- Phase or neutral contact of a 32 A plug to IEC 60309-2: 6 mm across, standing 45 mm out of the shroud's floor.
- Datum: the plug's mouth, z toward the cable. The floor fills z = 46 to 49 and has a 6.2 mm hole.
- Behind the floor, a carrier's tube with an 11.2 mm bore ends in a lip at z = 77. Floor and lip must trap the pin lengthwise.
- The tube has a slot, 4.8 mm wide, facing away from the plug's axis. It gives a key access to clamping screws and must also stop the pin turning.
- Wire: 6 mm² in a ferrule 4 mm across and 12 mm long. It enters through the lip, 0.8 mm off the pin's centre toward the plug's axis.
- 32 A continuously. A 6 kA fault pushes neighbouring pins, 17.8 mm apart, away from each other with about 18 N on average: 2e-7 x 6000² / 0.0178 x 0.045 m.
- Damp air and frequent plugging; 40,000 a year.

Free-cutting brass, turned from 11 mm bar, makes contact, shoulder and wire clamp in one piece, with no joint between them. The thinnest section is the pin itself, 28 mm², so 32 A is 1.1 A/mm². Nickel plating resists wear and tarnish.

The 6 mm part runs from z = 1 to 49 and has a 1.5 mm radius at its tip to find the socket's contact. There the 11 mm tail begins, and it ends at z = 77: its shoulder rests on the floor and its end against the lip.

In the fault the pin bends at the floor: 18 x 22.5 / 21.2 = 19 MPa, well within brass.

The wire bore is 4.5 mm across and 14 mm deep, so the whole ferrule goes in. It sits 0.8 mm off centre, which leaves 4 mm of wall on the outer side for the threads of two M4 set screws; on centre there would be 3.2 mm. The screws stand out into the carrier's slot and stop the pin turning.

CAD program (build123d, mm):

```python
"""Pin."""

from math import radians, tan
from build123d import *

SHROUD_L = 46
PIN_L = 45
PIN_D = 6
FLANGE_T = 3
PLUG_SEAT = 57
TAIL_D, TAIL_L, WIRE_BORE, WIRE_X, WIRE_DEPTH, TAIL_SCREWS, CHAMFER = 11, 20, 4.5, -0.8, 14, (4, 10), 0.5
PLUG_SEAM = SHROUD_L + FLANGE_T
UP = (Align.CENTER, Align.CENTER, Align.MIN)
CUT = Mode.SUBTRACT


def turned(*outline):
    """An outline of (diameter, z) revolved about z."""
    with BuildPart() as feature:
        with BuildSketch(Plane.XZ):
            Polygon(*[(d / 2, z) for d, z in outline], align=None)
        revolve(axis=Axis.Z)
    return feature.part


def drilled(d, from_z, to_z):
    """A drilled hole with its point."""
    point = d / 2 / tan(radians(59)) * (1 if to_z > from_z else -1)
    return turned((0, from_z), (d, from_z), (d, to_z), (0, to_z + point))


def contact(end, *nose):
    """A contact's nose, with the tail that all share: a bore for the ferrule, off centre to leave 4 of wall for two M4 threads."""
    with BuildPart() as feature:
        add(turned(*nose, (TAIL_D, end - CHAMFER), (TAIL_D - 2 * CHAMFER, end), (0, end)))
        add(Pos(WIRE_X, 0) * drilled(WIRE_BORE, end, end - WIRE_DEPTH), mode=CUT)
        with Locations(*[Plane.YZ * Pos(0, end - back) for back in TAIL_SCREWS]):
            Cylinder(4 / 2, TAIL_D, align=UP, mode=CUT)
    return feature.part


d = PIN_D

tip = SHROUD_L - PIN_L
with BuildPart() as pin:
    add(contact(PLUG_SEAT + TAIL_L, (0, tip), (d, tip), (d, PLUG_SEAM), (TAIL_D, PLUG_SEAM)))
    fillet(pin.edges().group_by(Axis.Z)[0], d / 4)

result = pin.part
```
